- Sits between neighbouring battery cells in a clamped pack, pressing them evenly and giving way as they swell with age.
- Cells: flat faces 130 mm wide and 166 mm high. Two rows stand side by side with 1 mm between them, and both are clamped by the same end plates.
- Gap between facing cells once clamped: 1 mm.
- Wanted clamping force: 1 to 2.5 kN on each row.
- The metal cans differ in voltage and must not touch.
- Stacked by hand, one layer after another.
- 1,400 a year.

A hard spacer would fill the gap but pass all swelling on to the clamp. Microcellular foam works as a flat spring instead.

The pad is 1.5 mm thick and is squeezed by a third, to the 1 mm gap. The foam's grade is chosen for about 80 kPa at that squeeze: 0.08 MPa x 130 x 166 mm is 1.7 kN on a row, in the middle of the range.

One pad of 261 x 166 mm spans both rows and the 1 mm between them. That halves the pieces to stack, and the facing cans are covered to their edges.

At 1,400 a year a simple steel-rule die pays. It cuts foam cleanly, with 2 mm corners. The adhesive face holds the pad upright on one cell while the next is set against it.

The part in OpenSCAD (millimetres):

```openscad
// Cell pad.

$fn = 96;

CELL_W = 130;
CELL_H = 166;
INSULATION = 1;
INSULATION_R = 2;
ROW_PITCH = CELL_W + INSULATION;
PACK_L = ROW_PITCH + CELL_W;
PAD_T = 1.5;  // foam, squeezed to the insulation's thickness: it presses each row with about 1.7 kN and takes up the cells' swelling

module rounded_pad(length, width, r, z0, z1) {
    translate([0, 0, z0])
        linear_extrude(height = z1 - z0)
            offset(r = r)
                square([length - 2 * r, width - 2 * r], center = true);
}

length = PACK_L;
width = CELL_H;
t = PAD_T;

rounded_pad(length, width, INSULATION_R, 0, t);
```
